Our thyristor module ships as an AC switch, with its two top terminals joined. You design the piece that joins them. The terminals are copper posts with flat tops, 13.5 mm across and 36 mm apart, at equal height; both ends of the posts' path are cooled by the module and by the customer's busbars. An M8 bolt with an 18 mm washer clamps the piece on each. It carries 471 A rms continuously.

For rectifier use the fitter slackens both bolts, without taking either out, and must then be able to move the piece clear of terminal 1. After that he may remove it altogether. The bolts are 20 mm long and must also hold a 5 mm busbar on top of the piece, so keep it thin. 20,000 a year.

Thin and highly conductive means copper: a flat strip, 54 x 16 x 1.5 mm, pierced and blanked in one stroke and nickel-plated. At 16 mm it is wider than the posts' tops, and it runs 9 mm past each bolt, level with the washer's edge.

The section is 24 mm², so 471 A makes 20 A/mm². That looks high, but the span is short. Over 36 mm the resistance is about 26 µΩ and the loss 5.8 W. Led off to both ends, this warms the middle by 5.8 × 36 / (8 × 0.39 × 24) = 3 K above the posts. It depends on the posts staying cool, which a load test must show.

Terminal 2 gets a round 8.5 mm hole and becomes the pivot. At terminal 1 a slot of the same width is open to one long side and curved at 36 mm radius about that pivot, so the link swings off without binding on the slack bolt.

The part in OpenSCAD (millimetres):

```openscad
// Link.

$fn = 96;

STACK_PITCH = 36;
STACKS = [-STACK_PITCH / 2, STACK_PITCH / 2];
BOLT_HOLE = 8.5;
LINK_L = 54;
LINK_W = 16;
LINK_T = 1.5;
LINK_R = 0.75;
SWING = 30;
eps = 0.01;

function arc(r, from, to, steps = 30) =
    [for (i = [0:steps]) let (a = from + (to - from) * i / steps) r * [cos(a), sin(a)]];

// open slot, curved about the other bolt: the link swings off terminal 1
module swing_slot() {
    translate([STACKS[0], 0])
        polygon(concat(
            arc(STACK_PITCH + BOLT_HOLE / 2, 0, -SWING),
            arc(STACK_PITCH - BOLT_HOLE / 2, -SWING, 0)
        ));
    translate([STACKS[1], 0])
        circle(d = BOLT_HOLE);
}

module link_outline() {
    // rounds the link's corners and the slot's mouth
    offset(r = LINK_R) offset(delta = -LINK_R)
        difference() {
            square([LINK_L, LINK_W], center = true);
            swing_slot();
        }
}

difference() {
    linear_extrude(LINK_T)
        link_outline();
    translate([STACKS[0], 0, -eps])
        cylinder(d = BOLT_HOLE, h = LINK_T + 2 * eps);
}
```
